In the upright swivel joint of a towing arm, two 6205 ball bearings sit in one housing bore of 52 mm. A nut on the shaft clamps their inner rings, and something between the rings must carry that clamping force.

- The inner rings' facing sides are 74 mm apart. Each ring is 25 mm in the bore and 33.6 mm outside.
- Each bearing rests on a circlip in the housing, 45.6 mm inside, with lugs that come to 21 mm from the axis.
- The part turns with the shaft and must touch nothing that stands still.
- It goes in from above, after the lower bearing and before the upper circlip. The 25 mm shaft comes last, from above, and nobody can then reach in to line the part up. The shaft's end is stepped down to 20 mm, and the edge of its 25 mm part has a 0.5 mm chamfer.
- 300 a year.

A turned tube does the clamping: 74 mm long, 32 mm outside, 25.2 mm inside. The outside stays within the 33.6 mm inner ring, so the tube cannot rub on the seals or outer ring, and it passes the circlip's lugs by 5 mm.

Blind assembly is the harder demand. A plain tube could slide 5 mm or more sideways within the circlips and block the shaft. A collar at mid-length, 50 mm across and 6 mm thick, limits that to 1 mm. The bore has a 1 mm chamfer at each end; with the shaft's own 0.5 mm chamfer it catches an offset of up to 1.6 mm. Once the shaft is in, the collar runs 1 mm clear of the housing all round.

Both ends are the same, so it cannot go in upside down. The load is plain compression, for which S235 is enough; zinc keeps rust out of the bearings.

The part in CadQuery (millimetres):

```python
"""Bearing sleeve."""

import cadquery as cq

HOUSING_Z = (436, 540)
SHAFT_D = 25
BEARING_D = 52
BEARING_W = 15
FORK_BORE = 32

bore, r, collar, length = SHAFT_D / 2 + 0.1, FORK_BORE / 2, BEARING_D / 2 - 1, HOUSING_Z[1] - HOUSING_Z[0] - 2 * BEARING_W
end = [(bore, 1), (bore + 1, 0), (r - 0.3, 0), (r, 0.3), (r, length / 2 - 3), (collar - 1, length / 2 - 3), (collar, length / 2 - 2)]

result = (
    cq.Workplane("XZ")
    .polyline(end + [(a, length - z) for a, z in end[::-1]])
    .close()
    .revolve(360, (0, 0, 0), (0, 1, 0))
)
```
